A model aircraft's flight controller sits exposed on top of the frame. It needs a cover against fingers, twigs and knocks in transport.

What the cover has to meet:
- It stands on four pillars, 25 mm high and tapped M3, at the corners of a 45 x 55 mm rectangle (x by y, y to the nose).
- The controller board is 45 mm square, centred 1 mm behind the middle of the pillars. Its plugs reach 17.2 mm above the pillars' feet and pull out forward.
- No opening over the board wider than 4 mm.
- No flight load. Upside down on flat ground the craft rests on its propeller studs, 44 mm above the pillars' feet.
- No sharp edges, as little weight as possible, outdoor use in dry weather.
- 3,000 a year.

With no flight load to carry, a flat cover is enough. I cut it from 1.5 mm 5052-H32 by laser, which needs no tooling. Tumbling takes the edges off before it is anodised black.

The body is 45 x 55 mm, so it covers the whole board and the first 6 mm of the plugs, which still pull out forward beneath it. The pillars stand exactly on its corners. Round ears of 4.5 mm radius therefore carry the screws and leave 2.7 mm of metal round each 3.6 mm hole. Fillets of 4 mm blend the ears into the sides.

Four slots, 38 x 3.5 mm, stay under the 4 mm limit and take out about 2 g. The plate's underside is 7.8 mm above the plugs.

The part in build123d (millimetres):

```python
"""Guard plate. z = 0 is its underside, 25 mm above the pillars' feet."""

from build123d import *

PLATE_T = 1.5
CLEAR_M3 = 3.6
GUARD_X = 45
GUARD_Y = 55
GUARD_EAR, GUARD_FILLET = 4.5, 4
GUARD_SLOTS, GUARD_SLOT_L, GUARD_SLOT_W = (-13.5, -6, 6, 13.5), 38, 3.5


def corners(x, y):
    return [(i * x / 2, j * y / 2) for i, j in ((1, 1), (-1, 1), (-1, -1), (1, -1))]


with BuildPart() as plate:
    with BuildSketch() as outline:
        Rectangle(GUARD_X, GUARD_Y)
        with Locations(*corners(GUARD_X, GUARD_Y)):
            Circle(GUARD_EAR)
        fillet([v for v in outline.vertices() if abs(v.X) < GUARD_X / 2 + 0.1 and abs(v.Y) < GUARD_Y / 2 + 0.1], GUARD_FILLET)
        with Locations(*corners(GUARD_X, GUARD_Y)):
            Circle(CLEAR_M3 / 2, mode=Mode.SUBTRACT)
        with Locations(*[(x, 0) for x in GUARD_SLOTS]):
            SlotOverall(GUARD_SLOT_L, GUARD_SLOT_W, rotation=90, mode=Mode.SUBTRACT)
    extrude(amount=PLATE_T)

result = plate.part
```
